Please design the striker that ends the elbow's travel on a welding robot. It sits between the reducer's output and the upper arm's neck, so the joint's 612 N m peak passes through it. In a crash a pad pushes back with 1,030 N m.

Datum: the elbow's axis and the output's face. Angles run counter-clockwise seen from the reducer, from its Ø6 dowel at radius 30.
- Output: Ø88, with a Ø40 spigot 16 high and eight M8 screws on Ø60, the first at 22.5°. They go on into the neck, which is Ø77.6 at its end.
- Pads: radius 52 to 67.3, from 0.5 below the datum face to 11 above. They must be met at 161° from one side and at 174° from the other.
- The block that holds them reaches in to radius 48, and has a wall at 67.5.
- A cover lies 13 above the face.

200 a year.

The two contact angles leave 13° for the tooth, so its width is settled and the steel has to suit. The pad bears at a mean radius of 59 mm, which makes 1,030 / 0.059 = 17.5 kN. At the tooth's root, radius 47, the section is 10.6 wide and 11.5 thick. It bends at about 980 MPa, not counting the fillets. Mild steel would fold; wear plate of 450 HB yields near 1,200 MPa and needs no heat treatment after cutting.

It is laser-cut, then ground flat and parallel, because the arm's neck seats on it and any wedge would tilt the forearm. The hub is Ø88 like the output, and rises on two tangents to the root, which stays 1 mm inside the block's nose. Fillets of 3.2 ease the corners, and the tip ends 1 mm short of the wall. A 40.5 hole clears the spigot, with eight 9 mm holes for the screws and one of 6.6 for the dowel.

CAD program (CadQuery, mm):

```python
"""The elbow's striker, or dog. The elbow's axis is Y, the output's face lies at y = 86 with the neck toward +Y, and angles run from +X toward +Z."""

import math
import cadquery as cq

CLEARANCE = {6: 6.6, 8: 9}  # ISO 273 medium


def polar(r, angle, centre=(0, 0)):
    return (centre[0] + r * math.cos(math.radians(angle)), centre[1] + r * math.sin(math.radians(angle)))


def ring(d, count, start=0, centre=(0, 0)):
    return [polar(d / 2, start + 360 * k / count, centre) for k in range(count)]


CARRIER_FACE = 86
CARRIER_SPIGOT = (40, 102)
DOG_T = 11.5
NECK_DOWEL = (6, 26)
DOG_GAP = 1
STOP_FILLET = 3.2
PAD_ROOM = 5

# angles in degrees; hub, pad and wall are radii
dog_angle = 167.5
dog_span = 13
hub = 44
pad = 52
wall = 67.5

neck_screws = ring(60, 8, 22.5)
dowel = [(30, 0)]

# A hub that rises on two tangents to the root of one tooth.
root = pad - PAD_ROOM
tip = wall - DOG_GAP
tangent = dog_span / 2 + math.degrees(math.acos(hub / root))
left, right = (
    [polar(r, dog_angle + side * a) for r, a in ((hub, tangent), (root, dog_span / 2), (tip, dog_span / 2))]
    for side in (1, -1)
)

dog = (
    cq.Workplane("XZ", origin=(0, CARRIER_FACE, 0))
    .moveTo(*right[0])
    .lineTo(*right[1])
    .lineTo(*right[2])
    .threePointArc(polar(tip, dog_angle), left[2])
    .lineTo(*left[1])
    .lineTo(*left[0])
    .threePointArc(polar(-hub, dog_angle), right[0])
    .close()
    .pushPoints([(0, 0)])
    .circle((CARRIER_SPIGOT[0] + 0.5) / 2)
    .pushPoints(neck_screws)
    .circle(CLEARANCE[8] / 2)
    .pushPoints(dowel)
    .circle(CLEARANCE[NECK_DOWEL[0]] / 2)
    .extrude(-DOG_T)
    .edges("|Y")
    .filter(lambda e: abs(math.hypot(e.Center().x, e.Center().z) - root) < 0.01)
    .fillet(STOP_FILLET)
)

result = dog
```
